Carrying a hollow rubber tyre on a classroom robot car, this part pushes by thumb onto a gearbox shaft, with up to 120 N, and must pull off at 25 to 50 N. Measured from the wheel's mid-plane, outboard positive, the shaft is 5.4 mm thick and 3.7 over two flats, its tip lies at -7 and its flats run 8 mm back from there, while the gearbox's face round the shaft is at -15.2; the tyre, 26 mm wide, has two beads of 48.5 mm bore, each 2.9 mm wide with its outer edge 11.7 mm from the mid-plane, and must stay on while 0.08 N m passes through it. We need 40,000 a year.

Grip on the shaft is the delicate point. A socket tight along its full 7.5 mm would make the force depend on every bit of shrinkage. This one has 0.05 mm of play except on a 1.8 mm land at its floor, where four crush ribs grip. The estimate is 30 to 45 N, to be tried on first mouldings. The 9 mm boss round the socket ends 0.7 mm short of the gearbox.

The rim is ABS, 52 mm across and 26 mm wide. Its tyre seats are 49.6 mm in diameter, so the beads sit stretched by about 2%. Each seat is 3 mm wide between an outer flange and an inner rib, which keep the bead from walking sideways. These grooves are undercut, so two slides form them.

Five pairs of arched spokes, 2.3 mm wide at the face and drafted 1.5°, join hub and barrel. A well from the front cores out the hub and leaves a 2 mm floor over the shaft's end. Five recesses and five dimples mark the hub face.

The part in FreeCAD (millimetres):

```python
"""Rim."""

import FreeCAD as App
import Part
from FreeCAD import Vector
from math import cos, radians, sin, sqrt, tan

TRACK = 131
WHEEL_W = 26
DRIVE_Y = 40  # mid-plane of the gearboxes
DRAFT = 1
MERGE = 0.5  # how far a feature reaches into the wall that it stands on
SHAFT_D = 5.4
SHAFT_FLATS = 3.7
SHAFT_OUT = 9
LEAD_IN = 0.3
CASE_W = 19
RIM_R, RIM_EDGE_R = 26, 0.4
FLANGE_T, BEAD_R, BEAD_W, RIB_R, RIB_T, BARREL_R, GROOVE_DRAFT = 1.3, 24.8, 3, 25.8, 1.3, 24.2, 0.1  # the tyre's seats
BARREL_BORE = ((24.4, -13), (23, -11.6), (22.6, 7.4), (22.7, 9.4), (23.2, 9.6), (23.4, 11.6), (24.5, 13))
HUB_Z, HUB_BACK_Z, HUB_R, HUB_BACK_R = 8.7, 5.7, 8.2, 9.2
SPOKE_PAIRS, SPOKE_W, SPOKE_EDGE_R, SPOKE_REACH, SPOKE_DRAFT = 5, 2.3, 0.8, 23.7, 1.5
SPOKE_ROWS = ((6, 1.9, 8.2), (12, 2.1, 10.3), (18, 2.4, 11.8), (24.5, 2.7, 11.7))  # radius, offset to the side, height of the face
SPOKE_BACK = ((HUB_BACK_R + 0.4, HUB_BACK_Z), (13, 7), (13.1, 6.3), (18, 7.4))
BARREL_SEAM, HUB_SEAM = 6.3, 11.35  # angles at which the seams of the turned faces lie inside a spoke
HUB_BOSS_D, HUB_BOSS_END, HUB_BOSS_ROOT_R = 9, -14.5, 0.8
SOCKET_Z = DRIVE_Y + CASE_W / 2 + SHAFT_OUT - TRACK / 2  # the shaft's end bears here
SOCKET_LEAD_IN, HUB_WELL_D, HUB_WELL_FLOOR_D, HUB_FLOOR_T, HUB_HOLE_D = 0.5, 4.4, 4.1, 2, 2.2
SOCKET_PLAY, SOCKET_GRIP, CRUSH = 0.05, 0.02, 0.1  # on the shaft's diameter and flats: along the socket, on the land at its floor, on the land's four ribs
LAND_L, LAND_RAMP, CRUSH_RIB_R = 1.8, 0.6, 0.4  # only this short land grips: the wheel goes on and off with 30 to 45 N
LUG_CIRCLE_R, LUG_RECESS_D, LUG_RECESS_H, LUG_HOLE_D = 6.5, 2.5, 1.6, 1.2
DIMPLE_CIRCLE_R, DIMPLE_D, DIMPLE_H = 7, 1.2, 0.7

ORIGIN = Vector(0, 0, 0)
AXIS = Vector(0, 0, 1)
DOWN = Vector(0, 0, -1)


def rounded_polygon(points, corners, radius):
    """A closed wire through the points, with the given corners rounded."""
    nodes = []
    for k, p in enumerate(points):
        if p not in corners:
            nodes.append([p])
            continue
        a = (points[k - 1] - p).normalize()
        b = (points[(k + 1) % len(points)] - p).normalize()
        half_angle = a.getAngle(b) / 2
        setback = radius / tan(half_angle)
        middle = (a + b).normalize() * (radius / sin(half_angle) - radius)
        nodes.append([p + a * setback, p + middle, p + b * setback])
    edges = []
    for k, node in enumerate(nodes):
        edges.append(Part.LineSegment(nodes[k - 1][-1], node[0]).toShape())
        if len(node) == 3:
            edges.append(Part.Arc(*node).toShape())
    return Part.Wire(edges)


def turned(wire, seam):
    return Part.Face(wire).revolve(ORIGIN, AXIS, 360).rotated(ORIGIN, AXIS, seam)


def polar(radius, z, start_angle=0):
    angles = [radians(start_angle + k * 360 / SPOKE_PAIRS) for k in range(SPOKE_PAIRS)]
    return [Vector(radius * cos(a), radius * sin(a), z) for a in angles]


def flatted(diameter, flats, z):
    """A circle with two flats, square to y."""
    r, y = diameter / 2, flats / 2
    x = sqrt(r ** 2 - y ** 2)
    return Part.Wire([
        Part.Arc(Vector(x, -y, z), Vector(r, 0, z), Vector(x, y, z)).toShape(),
        Part.LineSegment(Vector(x, y, z), Vector(-x, y, z)).toShape(),
        Part.Arc(Vector(-x, y, z), Vector(-r, 0, z), Vector(-x, -y, z)).toShape(),
        Part.LineSegment(Vector(-x, -y, z), Vector(x, -y, z)).toShape(),
    ])


def spoke_section(radius, offset, face):
    back = HUB_BACK_Z - 2 * MERGE
    foot = SPOKE_W / 2 + (face - back) * tan(radians(SPOKE_DRAFT))
    points = [Vector(radius, offset - foot, back), Vector(radius, offset + foot, back),
              Vector(radius, offset + SPOKE_W / 2, face), Vector(radius, offset - SPOKE_W / 2, face)]
    return rounded_polygon(points, points[2:], SPOKE_EDGE_R)


def socket_section(play, z):
    """The outline of the TT motor shaft, with play."""
    return flatted(SHAFT_D + play, SHAFT_FLATS + play, z)


half = WHEEL_W / 2
seat_out, seat_in = half - FLANGE_T, half - FLANGE_T - BEAD_W
outside = [(RIM_R, half), (RIM_R, seat_out + GROOVE_DRAFT), (BEAD_R, seat_out), (BEAD_R, seat_in), (RIB_R, seat_in - GROOVE_DRAFT),
           (RIB_R, seat_in - RIB_T + GROOVE_DRAFT), (BARREL_R, seat_in - RIB_T)]
land = SOCKET_Z - LAND_L

# spokes
spoke = Part.makeLoft([spoke_section(*station) for station in SPOKE_ROWS], True, False, False, 8)
side = [(0, HUB_BACK_Z), *SPOKE_BACK, (SPOKE_REACH, SPOKE_BACK[-1][1]), (SPOKE_REACH, half), (0, half), (0, HUB_BACK_Z)]
envelope = Part.Face(Part.makePolygon([Vector(x, -HUB_R, z) for x, z in side])).extrude(Vector(0, 2 * HUB_R, 0))
spoke = spoke.common(envelope)
pair = [spoke, spoke.mirror(ORIGIN, Vector(0, 1, 0))]
spokes = [s.rotated(ORIGIN, AXIS, k * 360 / SPOKE_PAIRS) for k in range(SPOKE_PAIRS) for s in pair]

# barrel
profile = [(r, -z) for r, z in outside] + outside[::-1] + list(BARREL_BORE[::-1])
points = [Vector(r, 0, z) for r, z in profile]
barrel = turned(rounded_polygon(points, [p for p in points if p.z > half - 0.01], RIM_EDGE_R), BARREL_SEAM)

# hub
root_r = HUB_BOSS_D / 2 + (HUB_BACK_Z - HUB_BOSS_END) * tan(radians(DRAFT))
profile = [(0, HUB_BOSS_END), (HUB_BOSS_D / 2, HUB_BOSS_END), (root_r, HUB_BACK_Z), (HUB_BACK_R, HUB_BACK_Z), (HUB_R, HUB_Z), (0, HUB_Z)]
points = [Vector(r, 0, z) for r, z in profile]
hub = turned(rounded_polygon(points, [points[2], points[4]], HUB_BOSS_ROOT_R), HUB_SEAM)

rim = barrel.multiFuse([hub] + spokes).removeSplitter()

# socket for the shaft
rim = rim.cut(Part.Face(socket_section(SOCKET_PLAY, HUB_BOSS_END)).extrude(Vector(0, 0, land - LAND_RAMP - HUB_BOSS_END)))
rim = rim.cut(Part.makeLoft([socket_section(SOCKET_PLAY, land - LAND_RAMP), socket_section(-SOCKET_GRIP, land)], True))
rim = rim.cut(Part.Face(socket_section(-SOCKET_GRIP, land)).extrude(Vector(0, 0, LAND_L)))
mouth = [e for e in rim.Edges if abs(e.CenterOfMass.z - HUB_BOSS_END) < 0.001 and e.Length < HUB_BOSS_D]
rim = rim.makeChamfer(SOCKET_LEAD_IN, mouth)

# crush ribs
ribs = []
for angle, size in ((0, SHAFT_D), (90, SHAFT_FLATS), (180, SHAFT_D), (270, SHAFT_FLATS)):
    x = (size - CRUSH) / 2 + CRUSH_RIB_R
    z = land + LEAD_IN
    tip = Part.makeCone(CRUSH_RIB_R / 2, CRUSH_RIB_R, LAND_RAMP, Vector(x, 0, z - LAND_RAMP))
    rib = tip.fuse(Part.makeCylinder(CRUSH_RIB_R, LAND_L, Vector(x, 0, z)))
    ribs.append(rib.rotated(ORIGIN, AXIS, angle))
rim = rim.multiFuse(ribs).removeSplitter()

# well and screw hole
well_z = SOCKET_Z + HUB_FLOOR_T
rim = rim.cut(Part.makeCone(HUB_WELL_FLOOR_D / 2, HUB_WELL_D / 2, HUB_Z - well_z, Vector(0, 0, well_z)))
rim = rim.cut(Part.makeCylinder(HUB_HOLE_D / 2, HUB_Z - HUB_BOSS_END, Vector(0, 0, HUB_BOSS_END)))

# lugs and dimples
for p in polar(LUG_CIRCLE_R, half, 180 / SPOKE_PAIRS):
    rim = rim.cut(Part.makeCylinder(LUG_RECESS_D / 2, half - HUB_Z + LUG_RECESS_H, p, DOWN))
    rim = rim.cut(Part.makeCylinder(LUG_HOLE_D / 2, half - HUB_BACK_Z + MERGE, p, DOWN))
for p in polar(DIMPLE_CIRCLE_R, half):
    rim = rim.cut(Part.makeCylinder(DIMPLE_D / 2, half - HUB_Z + DIMPLE_H, p, DOWN))

result = rim.removeSplitter()
Part.show(result)
```
